This is the lower of two decks that ride on rubber dampers above a quadcopter's body. Datum: craft centre, x forward, deck underside.

- Dampers at x = 0 and ±53, y = ±20: 9 mm necks that grip 3 mm.
- Hexagonal standoffs, 6 mm across flats, M3, at x = -67, -30, 30 and 64, y = ±23. Those at the rear must not turn.
- Battery 34 mm wide, x = -94 to -24, slid in from the rear onto foam.
- Battery bulkhead, 3 mm thick from x = -22, tabs 6 mm wide at y = ±8. Camera plate, 2.4 mm thick from x = 64, tabs at y = ±12.
- Flight controller on a 30.5 mm square; other boards use up to 45 mm.
- Servo plugs, 2.4 x 7.5 mm, pass down beside the controller, video wires near x = 46, the battery-voltage wire near x = 23.5.
- Receiver, 9 x 44 mm, taped down across the deck at x = 38.5.
- Cable ties, 2.5 mm wide, round the right edge at x = 18 and -44.
- Landing posts strike at (±66, ±16).

Propellers sweep to 34 mm from the centre line. The battery pushes forward with 23 N in a crash. Fifty a year; cars reach 60 °C.

A flat plate with guides on top prints without supports, and ABS stands the heat. The plate is 143 x 58 mm, which covers the landing posts and stays clear of the propellers' sweep. Its 3 mm thickness is what the damper necks grip.

Four fences, 7 mm high, guide the battery with 0.6 mm free on each side. Hexagonal recesses in the same fences hold the rear standoffs against turning.

The bulkhead and camera plate stand in slots with 0.3 mm of play, and a low bar in front of the camera plate backs it up. Diagonal slots take hole squares from 30.5 to 45 mm, but with the bulkhead at x = -22 a board more than 38 mm long would hit it. One drilled at 45 mm is about 50 mm long and would reach 6 mm past its front face, so a second pair of bulkhead slots lies 7 mm further back, which leaves such a board 1 mm. The window behind them stops at x = -34 to make room. With a larger board the battery also sits 7 mm further back, at x = -101 to -31, the foam under it is cut back 7 mm at the front, and the servo plugs must go through before the board covers their openings. The top deck's designer is asked for the same second pair of slots, and the designer of the lip that shuts the battery in for a version that reaches 7 mm further back. Without those two pieces the limit stays at 38 mm. Openings of 4 x 8.6 mm pass the servo plugs, and a small post beside the video slot gives those wires something to be tied to. The tie slots lie 3.5 mm in from the edge: at 5 mm, the one at x = 18 would leave only 0.3 mm to the controller slot beside it, less than a printed line, where 3.5 mm leaves 1.4 mm. Larger windows in the middle and under the battery save weight; the middle one also passes the battery-voltage wire. The damper holes have 0.4 mm chamfers, so the rubber lips button in without tearing.

The model, in FreeCAD:

```python
"""Control deck. Rides on the dampers and carries controller, receiver and battery."""

import math
import FreeCAD as App
import Part
from FreeCAD import Vector

CORNERS = {"front left": (1, 1), "front right": (1, -1), "rear right": (-1, -1), "rear left": (-1, 1)}
M3_HOLE = 3.3
LEAD_IN = 0.4
TIE_SLOT = (3.2, 1.6)
DAMPER_X, DAMPER_Y = 53, 20
DAMPER_NECK = 9
DAMPERS = [(x, y) for y in (-DAMPER_Y, DAMPER_Y) for x in (-DAMPER_X, 0, DAMPER_X)]
DECK_T = 3
POST_AF = 6
DECK_REAR, DECK_FRONT, DECK_HALF = -73, 70, 29
DECK_CORNER = 5
POST_Y, POST_REAR, POST_MID, POST_FRONT = 23, -67, 30, 64
POSTS = [(x, y) for x in (POST_REAR, -POST_MID, POST_MID, POST_FRONT) for y in (-POST_Y, POST_Y)]
BATTERY, BATTERY_FRONT = (70, 34, 22.5), -24
PAD_X = -47
BUMPER_SET = 2
STOP_T = 3
STOP_TAB_Y = 8
STOP_X = BATTERY_FRONT + BUMPER_SET
STOP_BACK = 7                       # how much further back the stop stands for a larger controller
DECK_TAB = 6
TAB_PLAY = 0.3
FENCE_H, FENCE_T, BATTERY_PLAY = 7, 4, 0.6          # the pack's guides
PILOT_PLATE_X, PILOT_PLATE_T, PILOT_PLATE_HALF = 64, 2.4, 17
PILOT_TAB_Y = 12
FC_HOLES = 30.5
FC_MOST = 45
EDGE_TIE_SPAN = 3.5                 # from a deck's edge to the slot of a tie, clear of the controller slot
DECK_TIES = (18, -44)
LEAD_SLOT, LEAD_SLOT_X, LEAD_SLOT_Y = (4, 8.6), 10.5, 22.5      # the slots pass the plugs
VIDEO_SLOT, VIDEO_SLOT_X, VIDEO_POST = (5, 10), 46, (2.4, 6, 6)     # the video leads are tied to a post at their slot
VIDEO_POST_X = VIDEO_SLOT_X + VIDEO_SLOT[0] / 2


def block(x, y, length, width, height, z=0, radius=0):
    """A box centred on x, y that stands on z, with its upright edges rounded."""
    box = Part.makeBox(length, width, height, Vector(x - length / 2, y - width / 2, z))
    if radius:
        upright = [e for e in box.Edges if abs(e.Vertexes[0].Z - e.Vertexes[1].Z) > 0.001]
        box = box.makeFillet(radius, upright)
    return box


def hexagon(x, y, across_flats, height, z):
    """A hexagonal prism with a corner on +x."""
    r = across_flats / 2 / math.cos(math.pi / 6)
    points = [Vector(x + r * math.cos(i * math.pi / 3), y + r * math.sin(i * math.pi / 3), z) for i in range(6)]
    return Part.Face(Part.makePolygon(points + points[:1])).extrude(Vector(0, 0, height))


def radial_slot(start, end, width, height, angle):
    """A slot between two distances from the origin, turned about Z."""
    r = width / 2
    wire = Part.Wire([
        Part.LineSegment(Vector(start, -r, 0), Vector(end, -r, 0)).toShape(),
        Part.Arc(Vector(end, -r, 0), Vector(end + r, 0, 0), Vector(end, r, 0)).toShape(),
        Part.LineSegment(Vector(end, r, 0), Vector(start, r, 0)).toShape(),
        Part.Arc(Vector(start, r, 0), Vector(start - r, 0, 0), Vector(start, -r, 0)).toShape(),
    ])
    slot = Part.Face(wire).extrude(Vector(0, 0, height))
    return slot.rotated(Vector(0, 0, 0), Vector(0, 0, 1), angle)


def rims(part, d):
    """The round edges of one diameter."""
    return [e for e in part.Edges if isinstance(e.Curve, Part.Circle) and math.isclose(e.Curve.Radius, d / 2, abs_tol=0.001)]


def deck_openings(half, ties):
    """What both decks need: holes for the standoffs, slots for ties, for the pilot camera's plate and for the battery's stop in its two places."""
    openings = [Part.makeCylinder(M3_HOLE / 2, DECK_T, Vector(x, y, 0)) for x, y in POSTS]
    openings += [block(x, -half + EDGE_TIE_SPAN + 0.8, *TIE_SLOT, DECK_T) for x in ties]
    for x, thick, y in ((PILOT_PLATE_X, PILOT_PLATE_T, PILOT_TAB_Y), (STOP_X, STOP_T, STOP_TAB_Y), (STOP_X - STOP_BACK, STOP_T, STOP_TAB_Y)):
        for side in (1, -1):
            openings.append(block(x + thick / 2, side * y, thick + TAB_PLAY, DECK_TAB + TAB_PLAY, DECK_T))
    return openings


part = block((DECK_REAR + DECK_FRONT) / 2, 0, DECK_FRONT - DECK_REAR, 2 * DECK_HALF, DECK_T, radius=DECK_CORNER)
part = part.makeChamfer(0.5, [e for e in part.Edges if e.CenterOfMass.z > DECK_T - 0.001])
raised = [block(PILOT_PLATE_X + PILOT_PLATE_T + 1.2, 0, 2, 2 * PILOT_PLATE_HALF + 4, 1.6, DECK_T)]

# the battery's guides, which also keep the four rear standoffs from turning
for x, y in POSTS[:4]:
    guide = block(x - 2, math.copysign((BATTERY[1] + FENCE_T) / 2 + BATTERY_PLAY, y), 7, FENCE_T, FENCE_H, DECK_T)
    raised.append(guide.cut(hexagon(x, y, POST_AF + 0.5, FENCE_H, DECK_T)))

raised.append(block(VIDEO_POST_X + VIDEO_POST[0] / 2, 0, *VIDEO_POST, DECK_T))
part = part.fuse(raised)

openings = deck_openings(DECK_HALF, DECK_TIES)
openings += [Part.makeCylinder(DAMPER_NECK / 2, DECK_T, Vector(x, y, 0)) for x, y in DAMPERS]
# controller slots and ways for the leads
for angle in (45, 135, 225, 315):
    openings.append(radial_slot(FC_HOLES / 2 * math.sqrt(2), FC_MOST / 2 * math.sqrt(2), M3_HOLE, DECK_T, angle))
for sx, sy in CORNERS.values():
    openings.append(block(sx * LEAD_SLOT_X, sy * LEAD_SLOT_Y, *LEAD_SLOT, DECK_T, radius=1))
openings.append(block(VIDEO_SLOT_X, 0, *VIDEO_SLOT, DECK_T, radius=1))
openings.append(block(6, 0, 42, 20, DECK_T, radius=4))
openings.append(block(PAD_X - 11, 0, 18, 18, DECK_T, radius=4))
openings.append(block(PAD_X + 11 - STOP_BACK / 2, 0, 18 - STOP_BACK, 18, DECK_T, radius=4))     # shorter, to clear the stop's rear slots
part = part.cut(openings)

# the deck's chamfered top corners have this diameter too
part = part.makeChamfer(LEAD_IN, rims(part, DAMPER_NECK))

result = part.removeSplitter()
Part.show(result)
```
